Folding handle that carries a 570 g fan module and locks it into its bay. 20,000 a year.

- Datum, handle shut: pivot axis; u back, v up, x from the middle.
- Pivots: 5 mm journals outside faces at x ±105.5; a spring washer takes 0.7 mm on each. Bay walls at x ±112.5.
- Bay studs: 3 mm, at u -6.5, v -4.5 with the module home. A 90 degree swing from upright must draw the module down 7 mm against 25 N.
- Carrier stops at v -16.5: u -14.5 to -9.3 with the handle upright, u 7.8 to 11.5 with it shut.
- Behind the carrier, flaps swing out to u 40.2; the limit is u 53.
- Catch: barb 6 mm wide at x 91, tip at v -6 pointing down, reaching from u 41.6 to 45.4.
- Carrier top at v 16; fingers need 20 mm above it when upright.
- 100 N at mid-grip, lifting or locked.

A hand's 100 N over a 215 mm span asks for steel. I blank the handle from 3 mm S355, fold it into a U with 6 mm inside radius, and nickel plate it. Lifting gives the 8 x 3 mm bar 224 MPa with rigid ends and 448 MPa with free ones: to be tested.

The bar's inner face is at u 43, 2.8 mm clear of the open flaps. Upright, it stands 27 mm above the carrier.

Each arm has a 3.4 mm slot on an arc of 8.4 mm radius, centred off the pivot at u -4, v 3.5. That offset turns the swing into about 7 mm of draw. The slot's mouth lies between a hook and a horn and takes the stud when the handle is upright. The horn lands on the front stop, and the arm's lower edge on the rear one.

Near the right end a tongue hangs from the bar, with a window 8 x 7.6 mm for the barb. The pivot holes are 5.2 mm.

CAD program (OpenSCAD, mm):

```openscad
// Handle, drawn shut: x from the middle, y back from the carrier's front, z up from its underside. The pivot axis, u 0 and v 0, is at y 22, z 54.

$fn = 96;

LENGTH = 210;
RIB_TOP = 37.5;
PIVOT_Y = 22;
PIVOT_Z = 54;
// the arms lie on the ends, not in them
SHEET = 3;
BEND_R = 6;
ARM_TOP = 15.5;
ARM_FOOT = RIB_TOP - PIVOT_Z;
HEEL_U = 14;
// the bay's 3 mm lock stud, with the module home, and its slot
STUD = [-6.5, -4.5];
STUD_SLOT = 3.4;
// centre of the slot, which draws the module in and lifts it out by 7 mm
CAM_AT = [-4, 3.5];
CAM_OVER = 4;
// the slot's mouth lies between hook and horn
HOOK_U = -17.5;
HOOK_V = 4;
HOOK_R = 18.5;
HORN_V = 9.2;
TIP_R = 1.5;
// swings 13 mm clear of the cover, and stands 27 mm above it
BAR_Y = 65;
BAR_Z = [56.5, 64.5];
TONGUE_X = [83, 99];
TONGUE_Z = 43;
KEEPER_W = 8;
KEEPER_Z = [47.4, 55];
KEEPER_R = 1.2;
ARM_GAP = 0.7;
PIVOT_HOLE = 5.2;
INSERT_OUT = 0.5;
PIVOT_X = LENGTH / 2 + INSERT_OUT;
CATCH_X = (TONGUE_X[0] + TONGUE_X[1]) / 2;
EPS = 0.01;

function unit(v) = v / norm(v);

// Points of the arc that rounds corner p, between its neighbours a and b.
function corner_arc(a, p, b, radius) =
    let (
        ua = unit(a - p),
        ub = unit(b - p),
        half = acos(ua * ub) / 2,
        centre = p + unit(ua + ub) * radius / sin(half),
        from = p + ua * radius / tan(half) - centre,
        to = p + ub * radius / tan(half) - centre,
        first = atan2(from[1], from[0]),
        sweep = atan2(cross(from, to), from * to),
        steps = max(2, ceil($fn * abs(sweep) / 360))
    )
    [for (i = [0:steps])
        let (angle = first + sweep * i / steps)
        centre + radius * [cos(angle), sin(angle)]];

// A face from corners [x, y, radius].
module rounded(corners) {
    n = len(corners);
    points = [for (c = corners) [c[0], c[1]]];
    polygon([
        for (i = [0:n - 1])
            each corners[i][2] > 0
                ? corner_arc(points[(i + n - 1) % n], points[i], points[(i + 1) % n], corners[i][2])
                : [points[i]]
    ]);
}

// where the bends begin
ARM_U = BAR_Y - PIVOT_Y - BEND_R;
BAR_X = PIVOT_X + ARM_GAP - BEND_R;

function cam(r, angle) = CAM_AT + r * [cos(angle), sin(angle)];

// The horn lands on the front anvil with the handle raised, the heel on the rear one with it shut.
module arm_shape() {
    low = BAR_Z[0] - PIVOT_Z;
    high = BAR_Z[1] - PIVOT_Z;
    du = STUD[0] - CAM_AT[0];
    dv = STUD[1] - CAM_AT[1];
    radius = norm([du, dv]);
    home = atan2(dv, du) + 360;
    raised = 180 - asin((-STUD[0] - CAM_AT[1]) / radius);
    start = raised - CAM_OVER;
    end = home + CAM_OVER;
    inner = radius - STUD_SLOT / 2;
    outer = radius + STUD_SLOT / 2;

    mouth = cam(radius, start);
    throat = [mouth[0], mouth[1] + STUD_SLOT / 2];

    module slot() {
        steps = ceil($fn * (end - start) / 360);
        turn = (end - start) / steps;
        polygon([
            for (i = [0:steps]) cam(inner, start + i * turn),
            for (i = [0:steps]) cam(outer, end - i * turn)
        ]);
        for (angle = [start, end])
            translate(cam(radius, angle)) circle(d = STUD_SLOT);
    }

    // Rounds the hook's edge at the slot.
    module hook_tip() {
        v = HOOK_V - TIP_R;
        rise = v - CAM_AT[1];
        u = CAM_AT[0] - sqrt(pow(outer + TIP_R, 2) - pow(rise, 2));
        bottom = CAM_AT[1] + rise * outer / (outer + TIP_R);
        difference() {
            translate([u, bottom]) square([2 * TIP_R, HOOK_V + EPS - bottom]);
            translate([u, v]) circle(TIP_R);
        }
    }

    translate([PIVOT_X + ARM_GAP, PIVOT_Y, PIVOT_Z])
        rotate([90, 0, 90])
            linear_extrude(SHEET)
                difference() {
                    rounded([
                        [ARM_U + EPS, high, 0], [ARM_U - BEND_R, high, 10], [HEEL_U, ARM_TOP, 10],
                        [ARM_FOOT, ARM_TOP, TIP_R], [ARM_FOOT, HORN_V, TIP_R],
                        [throat[0], throat[1], 0], [throat[0], HOOK_V, 0],
                        [HOOK_U, HOOK_V, TIP_R], [HOOK_U, ARM_FOOT, HOOK_R],
                        [HEEL_U, ARM_FOOT, 4], [ARM_U - BEND_R, low, 10], [ARM_U + EPS, low, 0]
                    ]);
                    slot();
                    hook_tip();
                    circle(d = PIVOT_HOLE);
                }
}

// The crossbar between its bends, with the tongue that the catch's barb enters.
module bar_shape() {
    low = BAR_Z[0];
    high = BAR_Z[1];
    left = TONGUE_X[0];
    right = TONGUE_X[1];
    end = BAR_X + EPS;

    module keeper() {
        translate([CATCH_X, (KEEPER_Z[0] + KEEPER_Z[1]) / 2])
            offset(r = KEEPER_R)
                square([KEEPER_W - 2 * KEEPER_R, KEEPER_Z[1] - KEEPER_Z[0] - 2 * KEEPER_R], center = true);
    }

    translate([0, BAR_Y + SHEET, 0])
        rotate([90, 0, 0])
            linear_extrude(SHEET)
                difference() {
                    rounded([
                        [-end, low, 0], [left, low, 4], [left, TONGUE_Z, 3], [right, TONGUE_Z, 3], [right, low, 1],
                        [end, low, 0], [end, high, 0], [-end, high, 0]
                    ]);
                    keeper();
                }
}

module bend() {
    translate([BAR_X, BAR_Y - BEND_R, 0])
        rotate_extrude(angle = 90)
            translate([BEND_R, BAR_Z[0]])
                square([SHEET, BAR_Z[1] - BAR_Z[0]]);
}

module side() {
    arm_shape();
    bend();
}

module handle() {
    union() {
        bar_shape();
        side();
        mirror([1, 0, 0]) side();
    }
}

handle();
```
